The upright worm shaft of a small reducer stands on a taper roller bearing, and the bore below it is open. We need the closure that also holds that bearing.

Heights are from the housing's foot, which slides on a steel floor when the chain is adjusted, so nothing may stand out below it. The foot has a recess 66 mm across and 4.5 mm deep. From there a 42 mm bore goes up, with four M5 threads round it on a 52 mm circle. The bearing's outer ring, 42 mm, must rest at height 11. Its cage needs a free space 36 mm across and 3 mm deep below that.

The shaft presses down with up to 2.5 kN. The box is full of gear oil and is carried round a pipe, so it also works upside down. 100 a year.

The cap is a flange with a spigot. The spigot is 6.5 mm long and reaches from the recess to height 11, where its rim carries the bearing's ring. Inside it a pocket of 36 x 3 mm frees the cage. The thinnest wall, 1.5 mm between this pocket and the O-ring's groove, has about 177 mm², so 2.5 kN presses it with 14 MPa. Aluminium is enough, and it is light and quick to turn.

Below the pocket 7.5 mm of metal closes the bore. A groove of 2.8 x 1.5 mm holds an O-ring of 2 mm cord against the bore, so the joint stays tight in any position.

The flange is 65 mm across and 4 mm thick, which leaves it 0.5 mm inside the foot. For the same reason the four M5 screws are countersunk. They share the thrust at 625 N each, or 44 MPa.

CAD program (FreeCAD, mm):

```python
"""Foot cap. It lies sunk in the housing's foot, under the upright shaft's lower bearing.

It is drawn upside down: z = 0 is the spigot's rim, at height 11, and z runs down to the flange's outer face, at height 0.5.
"""

import math
import FreeCAD as App
import Part
from FreeCAD import Vector

CLEAR = {5: 5.5, 6: 6.6, 8: 9, 10: 11, 20: 22}  # ISO 273 clearance holes
SUNK_HEAD = 2.24  # ISO 10642 head, in diameters
BEARINGS = {"4204": (20, 47, 18), "6001": (12, 28, 8), "6204": (20, 47, 14), "6305": (25, 62, 17), "NA4906": (30, 47, 18), "30204": (20, 47, 15.25),
            "32004": (20, 42, 15), "32006": (30, 55, 17), "32008": (40, 68, 19)}  # bore, outside, width
CAGE_ROOM = {"30204": (40, 3), "32004": (36, 3), "32006": (48, 3), "32008": (60, 4)}  # ISO 355 abutments: the diameter and depth that stay free behind a cup
GROOVE_W = 2.8
GROOVE_DEPTH = 1.5
EDGE = 0.5  # lead-in on turned edges
SLIP = 0.03  # off the shaft, for keyed hubs and spigots


def worm_set(module, starts, teeth, worm_d, tip_d, backlash):
    """The sizes of a DIN 3975 worm and its throated wheel, from their axial module."""
    return dict(module=module, starts=starts, teeth=teeth, worm_d=worm_d, tip_d=tip_d, backlash=backlash, pitch_d=module * teeth,
                centres=(module * teeth + worm_d) / 2, lead=starts * math.pi * module)


FLOOR_T = 12
SEAT_DEPTH = 2
FLOOR_Z = FLOOR_T - SEAT_DEPTH
FIRST_GEAR = worm_set(module=1.25, starts=1, teeth=30, worm_d=17.5, tip_d=41, backlash=0.2)
PIVOT_Z = 102
FEED_MOTOR_Z = 44
INPUT_Z = FEED_MOTOR_Z - PIVOT_Z
BOX_Z = (FLOOR_Z - PIVOT_Z, 58)
FIRST_WHEEL = [(30, 2), (FIRST_GEAR["tip_d"], 12), (30, 2)]
SECOND_WORM_Z = INPUT_Z - FIRST_WHEEL[1][1] / 2 - FIRST_WHEEL[0][1] - BEARINGS["32004"][2]
UPRIGHT_CIRCLE = 52
FOOT_RECESS = (66, 4.5)
FOOT_CAP = [(42 - SLIP, 1.2), (42 - 2 * GROOVE_DEPTH, GROOVE_W), (42 - SLIP, SECOND_WORM_Z - BOX_Z[0] - FOOT_RECESS[1] - 1.2 - GROOVE_W), (65, 4)]


def polar(radius, angle):
    return radius * math.cos(math.radians(angle)), radius * math.sin(math.radians(angle))


def bolt_circle(diameter, count=4, start=45):
    return [polar(diameter / 2, start + 360 * k / count) for k in range(count)]


def reach(steps, count=None):
    """The length of a table's first steps."""
    return sum(length for _, length in steps[:count])


def contour(steps, inside=False, edge=EDGE):
    """Corners (radius, z) of a table of steps. Edges that stand free toward an end are chamfered."""
    way, points = -1 if inside else 1, []
    for k, (d, length) in enumerate(steps):
        start, end = reach(steps, k), reach(steps, k + 1)
        lead, trail = [d > 0 and all(way * (d - other) > 2.5 * edge for other, _ in others) for others in (steps[:k], steps[k + 1:])]
        points += [(d / 2 - way * edge, start), (d / 2, start + edge)] if lead else [(d / 2, start)]
        points += [(d / 2, end - edge), (d / 2 - way * edge, end)] if trail else [(d / 2, end)]
    return points


def outline(points):
    corners = [Vector(r, 0, z) for r, z in points]
    return Part.Face(Part.makePolygon(corners + corners[:1]))


def half_section(steps, bore):
    """What is revolved about Z to give a turned piece."""
    return outline(contour(steps) + contour(bore, True)[::-1])


def bored(d, depth, top):
    return Part.makeCylinder(d / 2, depth, top, Vector(0, 0, -1))


def countersunk(d, depth, top):
    head = Part.makeCone(SUNK_HEAD * d / 2, 0, SUNK_HEAD * d / 2, top, Vector(0, 0, -1))
    return bored(CLEAR[d], depth, top).fuse(head)


UPRIGHT_SCREWS = bolt_circle(UPRIGHT_CIRCLE)
FOOT_CAP_BORE = [CAGE_ROOM["32004"], (0, reach(FOOT_CAP) - CAGE_ROOM["32004"][1])]

part = half_section(FOOT_CAP, FOOT_CAP_BORE).revolve(Vector(0, 0, 0), Vector(0, 0, 1), 360)
for x, y in UPRIGHT_SCREWS:
    part = part.cut(countersunk(5, FOOT_CAP[-1][1], Vector(x, y, reach(FOOT_CAP))))

result = part
Part.show(result)
```
